Down the outer side of the right knee, a pull of up to 100 N has to pass from a cross strap on the thigh to a buckle on the calf. With the knee's axis as datum, and angles taken from the front toward the outside, the cross strap is 20 mm wide, centred 22 mm above the axis, and ends at 61°. The buckle's middle is 85 mm below the axis at 104°; its length slopes 64° from level, and its upper bar is 3 mm thick in a 21 mm slot. The full pull comes at about 10° of bend, and about three quarters of it is still on at 40°; the knee goes on to 65°, where next to none is left. The kneecap must stay clear. Five a year, worn over knit trousers.

Flat webbing bends but doesn't curve in its own plane, so the route decides this part. The strap is polyester, 20 mm wide to suit the slot and 1 mm thick, which puts 100/20 = 5 MPa in it at the worst pull.

It starts 39 mm above the axis at 41°, under the cross strap, passes the axis at about 65°, well outside the kneecap, and reaches the buckle with gentle folds between straight runs. Its end goes round the bar and lies back on the strap for 30 mm, for a box stitch. This end is never adjusted.

The route passes about 25 mm in front of the axis, so at 65° it wants some 28 mm more length, which knit and flesh must give. I accept that because the full pull comes near 10° and next to none is left at 65°. At 40°, though, it wants 25 × 0.70 = 17.5 mm with some 75 N still on it: before the top end is sewn for good, tack it and try that bend on the wearer under the pull.

The part in CadQuery (millimetres):

```python
"""Outer knee strap. Leads the pull from the cross strap on the thigh past the knee to the buckle on the calf.

Stations are heights z up the leg. The knee's axis lies along x at station 495, y = 0; angles toward the outside are negative here.
"""

import math
import cadquery as cq

LEFT, RIGHT = 1, -1  # the wearer faces -y
LEG_ROWS = [(110, 108, 186, -45, 43, 0, 2.1), (175, 105, 188, -42, 51, 0, 2.1), (240, 97, 192, -42, 60, 0, 2.1),
            (310, 79, 195, -46, 69, 0, 2.1), (375, 73, 196, -49, 75, 0, 2.1), (430, 69, 192, -52, 73, 0, 2.1),
            (480, 62, 183, -59, 68, 0, 2.1), (530, 53, 178, -71, 68, 0, 2.1), (580, 43, 177, -81, 73, 0, 2.1),
            (630, 30, 178, -89, 79, 0, 2.1), (680, 6, 180, -97, 83, 0, 2.1), (750, -38, 185, -108, 88, 0, 2.2),
            (815, -84, 185, -116, 101, 0, 2.2), (870, -126, 178, -118, 109, 0, 2.3), (930, -158, 164, -113, 104, 0, 2.3)]
SLIM = 15
NARROW = 20
MEDIUM = 25
WIDE = 38
THIN = 1
BAR_D = 3
LAP = 1.5
LAP_GAP = 0.5
BUCKLE = {SLIM: (38, 7), NARROW: (44, 8), MEDIUM: (56, 9), WIDE: (68, 11)}  # length, height
sind = lambda a: math.sin(math.radians(a))
cosd = lambda a: math.cos(math.radians(a))
tand = lambda a: math.tan(math.radians(a))
Z = cq.Vector(0, 0, 1)


def sided(rows, side):
    return rows if side == LEFT else [(r[0], -r[2], -r[1], *r[3:]) for r in rows]


def row_at(rows, s):
    """The row at station s, on a curve that passes through the rows and never overshoots them."""
    k = min(max(sum(r[0] <= s for r in rows) - 1, 0), len(rows) - 2)
    rate = lambda i: [(q - p) / (rows[i + 1][0] - rows[i][0]) for p, q in zip(rows[i], rows[i + 1])]
    slope = lambda i: [2 * p * q / (p + q) if p * q > 0 else 0 for p, q in zip(rate(max(i - 1, 0)), rate(min(i, len(rows) - 2)))]
    h = rows[k + 1][0] - rows[k][0]
    t = (s - rows[k][0]) / h
    return [(1 + 2 * t) * (1 - t) ** 2 * a + t * (1 - t) ** 2 * h * p + t * t * (3 - 2 * t) * b + t * t * (t - 1) * h * q
            for a, b, p, q in zip(rows[k], rows[k + 1], slope(k), slope(k + 1))]


def skin(rows, s, angle, lift=0.0):
    """The point at station s, so many degrees round from the front (90: toward +x), lifted off the form."""
    _, x0, x1, y0, y1, mid, n = row_at(rows, s)
    u, v = sind(angle), -cosd(angle)
    r = (abs(u) ** n + abs(v) ** n) ** (-1 / n)
    point = cq.Vector((x0 + x1) / 2 + (x1 - x0) / 2 * r * u, mid + r * v * (y1 - mid if v > 0 else mid - y0), s)
    return point + facing(rows, s, angle) * lift if lift else point


def facing(rows, s, angle):
    """The outward normal of the form."""
    return (skin(rows, s, angle + 0.5) - skin(rows, s, angle - 0.5)).cross(skin(rows, s + 1, angle) - skin(rows, s - 1, angle)).normalized()


def seat_on(rows, s, angle, heading, lift=0.0):
    """A plane that touches the form; its x points so many degrees up from the way round."""
    up = facing(rows, s, angle)
    level = Z.cross(up).normalized()
    return cq.Plane(skin(rows, s, angle, lift), xDir=level * cosd(heading) + up.cross(level) * sind(heading), normal=up)


class Stop:
    def __init__(self, at, up=None, radius=None, axis=None):
        self.at, self.up, self.radius, self.axis = at, up, radius, axis


class Rib:
    """A straight line across a strap."""

    def __init__(self, at, across, up, half):
        self.at, self.across, self.up, self.half = at, across, up, half


def slant(axis, way):
    return axis.dot(way) / axis.cross(way).Length


def point(plane, x, y=0, z=0):
    return plane.toWorldCoords((x, y, z))


def lying(rows, places, lift, thick):
    """The stops of a strap that touches a form at the places (station, angle, and a lift of its own)."""
    places = [(*p, lift)[:3] for p in places]
    touch = lambda s, a, up: skin(rows, s, a, up + thick / 2)
    stops = [Stop(touch(*places[0]), facing(rows, *places[0][:2]))]
    for a, b in zip(places, places[1:]):
        middle = [(p + q) / 2 for p, q in zip(a, b)]
        up, chord = facing(rows, *middle[:2]), (touch(*a) + touch(*b)) * 0.5
        stops.append(Stop(chord + up * (2 * (touch(*middle) - chord).dot(up)), facing(rows, *b[:2])))
    return stops + [Stop(touch(*places[-1]), stops[-1].up)]


def looped(seat, bar, thick, lead=14, back=16, bar_d=BAR_D):
    """The stops of a strap's end that comes in under the bar at x = bar, wraps it and lies back on itself."""
    way, radius = math.copysign(1, bar), (bar_d + thick) / 2
    height = thick + bar_d / 2
    drop = math.degrees(math.atan((2 * radius - thick - LAP_GAP) / back))
    top, turn = height + radius * tand(45 + drop / 2), bar - way * radius
    reach = (top - height + radius - thick - LAP_GAP) / tand(drop)
    return [Stop(point(seat, bar + way * lead, 0, height - radius), seat.zDir),
            Stop(point(seat, turn, 0, height - radius), seat.xDir, radius, seat.yDir),
            Stop(point(seat, turn, 0, top), seat.zDir, radius, seat.yDir),
            Stop(point(seat, turn + way * reach, 0, top - reach * tand(drop)), seat.zDir)]


def backward(stops):
    """The same run from its other end. A strap is laid from the fitting that squares it."""
    return [Stop(stop.at, before.up, stop.radius, stop.axis) for stop, before in zip(stops[::-1], stops[-2::-1] + stops[:1])]


def fold_lines(stops, width):
    """Flat webbing only bends, about straight lines: gives that line at each stop, and the way each leg's face looks."""
    legs = [b.at - a.at for a, b in zip(stops, stops[1:])]
    ways = [leg.normalized() for leg in legs]
    ups = [(stops[0].up - ways[0] * stops[0].up.dot(ways[0])).normalized()]
    axes = [ups[0].cross(ways[0])]
    for k, stop in enumerate(stops[1:-1], 1):
        before, after, across = ways[k - 1], ways[k], ups[-1].cross(ways[k - 1])
        if stop.axis is None:
            squared = 1 if k + 1 == len(legs) or stops[k + 1].axis else 0.7  # the next fold may lean the same way
            choice = [across * cosd(skew) + before * sind(skew) for skew in range(-78, 79)]
            crowding = lambda axis: width * max(abs(slant(axis, before) - slant(axes[-1], before)) / legs[k - 1].Length, abs(slant(axis, after)) / legs[k].Length * squared)
            axis = max(choice, key=lambda axis: abs(after.cross(axis).normalized().dot(stop.up.normalized())) - 0.0007 * crowding(axis) ** 2 - max(crowding(axis) - 1.2, 0))
        else:
            axis = (stop.axis - ups[-1] * stop.axis.dot(ups[-1])).normalized()
        axes.append(axis * math.copysign(1, axis.dot(across)))
        ups.append(after.cross(axes[-1]).normalized())
    return axes + [ups[-1].cross(ways[-1])], ups


def lapped(stops, width, thick):
    """A run that is laid from a loop, with the loop's end drawn on, flat on the strap: far enough for a box stitch."""
    axes, ups = fold_lines(stops, width)
    squared = set_folds(stops, axes)
    lap, left, k = [Stop(stops[0].at, stops[0].up, stops[0].radius, axes[1])], LAP * width, 3
    while True:
        step = stops[k].at - (ups[k - 1] + ups[k]) * ((thick + LAP_GAP) / (1 + ups[k - 1].dot(ups[k]))) - lap[-1].at
        if step.Length > left - width / 4:
            return [Stop(lap[-1].at + step.normalized() * left, ups[k - 1] * -1), *lap[::-1], *squared[1:]]
        lap.append(Stop(lap[-1].at + step, axis=axes[k]))
        left, k = left - step.Length, k + 1


def set_folds(stops, axes):
    return [Stop(stop.at, stop.up, stop.radius, axis) for stop, axis in zip(stops, axes)]


def run_of(stops, width, thick):
    """Lays webbing along the stops: gives its stretches, each a list of ribs."""
    legs = [b.at - a.at for a, b in zip(stops, stops[1:])]
    ways = [leg.normalized() for leg in legs]
    axes, ups = fold_lines(stops, width)
    turns = [0, *(math.atan2(-ups[k].dot(axes[k].cross(ups[k - 1])), ups[k].dot(ups[k - 1])) for k in range(1, len(legs))), 0]
    fixed = [0 if k in (0, len(legs)) else stop.radius and stop.radius * abs(math.tan(turns[k] / 2)) for k, stop in enumerate(stops)]

    def room(k, end):
        """How far the fold at one end of leg k may reach along it."""
        free = legs[k].Length - width / 2 * abs(slant(axes[k], ways[k]) - slant(axes[k + 1], ways[k])) - 1.3 * thick
        other = 2 * k + 1 - end
        free = free / 2 if fixed[other] is None else free - fixed[other] * math.hypot(1, slant(axes[other], ways[k]))
        return free / math.hypot(1, slant(axes[end], ways[k]))

    last = Rib(stops[0].at, axes[0], ups[0], width / 2)
    stretches = []
    for k in range(1, len(stops)):
        axis, up, turn = axes[k], ups[k - 1], turns[k]
        if k == len(legs):
            stretches.append([last, Rib(stops[k].at, axis, up, width / 2)])
            break
        back = fixed[k] or min(room(k - 1, k), room(k, k))
        assert back > 0, f"folds cross at stop {k}"
        turn = turn or 1e-7
        radius, ahead, leans = back / abs(math.tan(turn / 2)), axis.cross(up), [slant(axis, way) for way in ways[k - 1: k + 1]]
        start = stops[k].at - (ahead + axis * leans[0]) * back
        ribs = []
        for t in (0, 0.25, 0.5, 0.75, 1):
            drift, lean = back * (leans[0] * (2 * t - t * t) + leans[1] * t * t), leans[0] * (1 - t) + leans[1] * t
            at = start + (ahead * math.sin(abs(turn) * t) + up * math.copysign(1 - math.cos(turn * t), turn)) * radius + axis * drift
            ribs.append(Rib(at, axis, up * math.cos(turn * t) - ahead * math.sin(turn * t), width / 2 * math.hypot(1, lean)))
        touching = (ribs[0].at - last.at).Length < 0.3 * thick
        stretches += [[last, *ribs[1:]]] if touching else [[last, ribs[0]], ribs]
        last = ribs[-1]
    return stretches


def strap(stops, width, thick):
    """A strap: its section swept from rib to rib."""
    stretches = run_of(stops, width, thick)
    corners = lambda r: [r.at + r.across * (r.half * i) + r.up * (thick / 2 * j) for i, j in ((-1, -1), (1, -1), (1, 1), (-1, 1))]
    ends = (stretches[0][0], stretches[-1][-1])
    faces = [cq.Face.makeFromWires(cq.Wire.makePolygon(corners(r), close=True)) for r in ends]
    for ribs in stretches:
        rails = [cq.Edge.makeSpline(list(points), parameters=list(range(len(ribs)))) for points in zip(*map(corners, ribs))]
        faces += [cq.Face.makeRuledSurface(rails[k - 1], rails[k]) for k in range(4)]
    return cq.Workplane(obj=cq.Solid.makeSolid(cq.Shell.makeShell(faces)))


def sewn_loop(run, loop, width=NARROW, thick=THIN):
    """A strap whose run ends in a loop that is sewn shut."""
    return strap(lapped(backward(run + loop), width, thick), width, thick)


def buckle_bar(width):
    return BUCKLE[width][0] / 2 - BAR_D


RIGHT_LEG = sided(LEG_ROWS, RIGHT)
OVER = THIN + 0.05  # the lift of a strap that crosses another
KNEE_BUCKLES = {"outer": seat_on(RIGHT_LEG, 410, -104, 64, OVER), "inner": seat_on(RIGHT_LEG, 410, 90, 112, 0.1)}
which = "outer"

run = {"outer": [(534, -41), (502, -63, 0.6), (455, -77, 0.6)], "inner": [(532, 12), (502, 33), (462, 61)]}[which]

result = sewn_loop(lying(RIGHT_LEG, run, 0.15, THIN)[:-1], looped(KNEE_BUCKLES[which], buckle_bar(NARROW), THIN, 38, 7))
```
